- Covers the servo that sticks out of a welding arm's shoulder.
- Datum: the shoulder's machined ring face, on the motor axis. The ring is 186 in outside diameter.
- The motor stands out 93 mm. It is 130 across its flats, which face front, rear, top and bottom.
- Its plug reaches 85 mm from the axis on the rear side.
- M5 threads, 11 deep, can be placed in the ring on a 162 circle.
- A ledge of the casting hangs 98 mm above the axis.
- Spatter, dust and motor warmth; it comes off only to change the motor.
- 40 a year, without money for a mould.

A round cup suits the ring. Its radius of 92 mm stays 1 mm inside the ring's edge and 6 mm below the ledge. With 4 mm walls the inside radius is 88, which clears the plug by 3 mm. It is 101 mm deep outside and 97 inside, 4 mm more than the motor.

Three M5 screws hold it, at front, top and bottom. The fourth place, at the rear, belongs to the plug. Ears would stand out past the ring, so the screws go down wells inside the cup, beside the motor's flats. Their heads clamp only the last 8 mm, so short screws do and the long walls aren't squeezed.

Deep wells in a deep cup would need a costly mould. Sintered PA12 needs none at 40 a year. The outer edge is rounded to 14 mm, and paint covers the surface.

The model, in build123d:

```python
"""J2 cover. The motor axis is the x axis. The ring's face lies at x = -22, and the cup runs from it toward -x; y points to the rear and z up."""

import math
from collections import namedtuple
from build123d import *

UP, DOWN, RIGHT, LEFT, BACK, FRONT = (Vector(v) for v in [(0, 0, 1), (0, 0, -1), (1, 0, 0), (-1, 0, 0), (0, 1, 0), (0, -1, 0)])
ON = (Align.CENTER, Align.CENTER, Align.MIN)
CLEARANCE = {3: 3.4, 4: 4.5, 5: 5.5, 6: 6.6, 8: 9, 10: 11, 12: 13.5, 16: 17.5, 20: 22}
COUNTERBORE = {3: 6, 4: 8, 5: 10, 6: 11, 8: 14, 10: 18, 12: 20}
SHELL = 3  # wall of the smaller printed covers; this one has 1 more
J2_MOUTH = -22
J2_COVER_R, J2_COVER_L, J2_COVER_PCD = 92, 101, 162
Holes = namedtuple("Holes", "spots way d depth kind through sink pitch runout", defaults=[0, 0])  # way points out of the metal


def clear(spots, way, screw, depth, sunk=0):
    return Holes(spots, way, CLEARANCE[screw], depth, "drill", True, (COUNTERBORE[screw], sunk) if sunk else None)


def facing(at, way):
    return Plane(origin=at, x_dir=BACK if abs(way.X) > 0.99 else RIGHT if abs(way.X) < 0.01 else UP, z_dir=way)


def circle(at, way, pcd, count, start=0):
    turns = [math.radians(start + 360 * k / count) for k in range(count)]
    return [facing(at, way).from_local_coords((pcd / 2 * math.cos(t), pcd / 2 * math.sin(t))) for t in turns]


def cutter(*points):
    """What a tool takes away under a face, from its outline (diameter, depth)."""
    return Solid.revolve(Face(Wire.make_polygon([(d / 2, 0, -z) for d, z in [(0, 0), *points, (0, points[-1][1])]])), 360, Axis.Z)


def drill(*patterns):
    holes = []
    for h in patterns:
        mouth, tip = [(h.d, 0)], []
        if h.kind == "countersink":
            mouth = [(h.sink[0], 0), (h.d, (h.sink[0] - h.d) / 2)]
        elif h.sink:
            mouth = [(h.sink[0], 0), h.sink, (h.d, h.sink[1])]
        if h.kind == "tap" and not h.through:
            tip = [(h.d - h.pitch, h.depth + k * h.pitch) for k in (0, 2)]
        elif h.runout:
            tip = [(h.d, h.depth + h.runout)]
        elif h.kind == "ream" and not h.through:
            tip = [(h.d - 0.2, h.depth + k) for k in (0, 1)]
        hole = cutter(*mouth, (h.d, h.depth), *tip)
        holes += [facing(spot, h.way) * hole for spot in h.spots]
    if holes:
        add(holes, mode=Mode.SUBTRACT)


J2_COVER_SCREWS = [spot for spot in circle((J2_MOUTH, 0, 0), RIGHT, J2_COVER_PCD, 4) if spot.Y < J2_COVER_R / 2]
COVER_GRIP = 8  # under the head of a cover's screw


def screw_wells(spots, way, length, skin):
    """Tubes from a cover's outside down to the seats of its screws."""
    with BuildPart(mode=Mode.PRIVATE) as wells:
        with Locations(*[facing(spot, way) for spot in spots]):
            Cylinder(7.5, length, align=ON)
        add(skin, mode=Mode.INTERSECT)
    add(wells.part)
    drill(well_holes(spots, way, length))


def well_holes(spots, way, length):
    return clear([spot + way * length for spot in spots], way, 5, length, length - COVER_GRIP)


def j2_cup(wall):
    with BuildPart() as cup:
        with Locations(facing((J2_MOUTH, 0, 0), LEFT)):
            Cylinder(J2_COVER_R - wall, J2_COVER_L - wall, align=ON)
        fillet(cup.faces().sort_by(Axis.X)[0].edges(), 14 - wall)
    return cup.part


with BuildPart() as cover:
    add(j2_cup(0))
    add(j2_cup(SHELL + 1), mode=Mode.SUBTRACT)
    screw_wells(J2_COVER_SCREWS, LEFT, J2_COVER_L, j2_cup(1))

result = cover.part
```
